An idler gear reverses one rotor of a small toy helicopter. It needs a fixed axle.

Measure upward from the floor of the lower support. That support is a 1.12 mm bore, 1.5 mm deep, in which the axle's end stands free. The upper support is a blind 0.97 mm bore in moulded acetal, with its mouth at 8.6 mm, a 0.3 mm lead-in there and its bottom at 10.1 mm; the axle must be held in it. The idler has a 1.12 mm bore and runs between 5.5 and 8.4 mm. It must not sink, because another gear turns beneath its rim; a stop may be up to 2 mm across. It is slipped on from above before the axle goes into the upper support.

With a rotor jammed, the two tooth forces on the idler total 6.8 N at most, for 0.3 s. Needed: 500,000 a year.

The idler needs a floor, and a plain pin has none. A collar headed on the pin supplies it without a loose washer: 1.7 mm across and 0.5 mm thick, with its top 0.05 mm under the idler.

Cold heading makes pin and collar in one stroke sequence with hardly any scrap. Stainless 304 heads well and needs no plating.

The pin is 1 mm in diameter and 10 mm long. Its top 1.5 mm is pushed to the bottom of the blind bore, which fixes the collar's height; between lead-in and chamfer the bore grips 1.1 mm of it. The lower end then stands 0.1 mm clear of its floor.

The lower end has 0.06 mm of play all round, so the pin is reckoned as a cantilever from the upper bore. The grip starts at 8.9 mm, 1.95 mm above the idler's middle, and the bending moment there is 6.8 × 1.95 = 13.3 N·mm. On a 1 mm pin that is about 135 MPa, under the steel's yield of at least 205 MPa. If the acetal gives, the lower bore catches the pin's end and the bending falls. Both ends have 0.1 mm chamfers for their bores.

The part in OpenSCAD (millimetres):

```openscad
// Idler spindle. Its top is pressed into the upper support; the knurl there is not drawn, and must pass the idler's bore.
// Its collar holds the idler clear of the gear beneath.
//
// z = 0 is the pin's lower end, 0.1 mm above the lower support's floor. IDLER_Z and PIN_Z are heights in the whole
// helicopter, where that floor lies at 30.7.

$fn = 96;

FLOAT = 0.1;  // end float
IDLER_Z = 36.2;
PIN_D = 1;
PIN_L = 10;
PIN_Z = 30.7;
PIN_CHAMFER = 0.1;
SPINDLE_COLLAR_D = 1.7;
SPINDLE_COLLAR_T = 0.5;
SPINDLE_Z = PIN_Z + FLOAT;
SPINDLE_COLLAR_Z = IDLER_Z - FLOAT / 2 - SPINDLE_COLLAR_T;

module gear_pin() {
    r = PIN_D / 2;
    rotate_extrude()
        polygon([
            [0, 0],
            [r - PIN_CHAMFER, 0],
            [r, PIN_CHAMFER],
            [r, PIN_L - PIN_CHAMFER],
            [r - PIN_CHAMFER, PIN_L],
            [0, PIN_L]
        ]);
}

union() {
    gear_pin();
    translate([0, 0, SPINDLE_COLLAR_Z - SPINDLE_Z])
        cylinder(d = SPINDLE_COLLAR_D, h = SPINDLE_COLLAR_T);
}
```
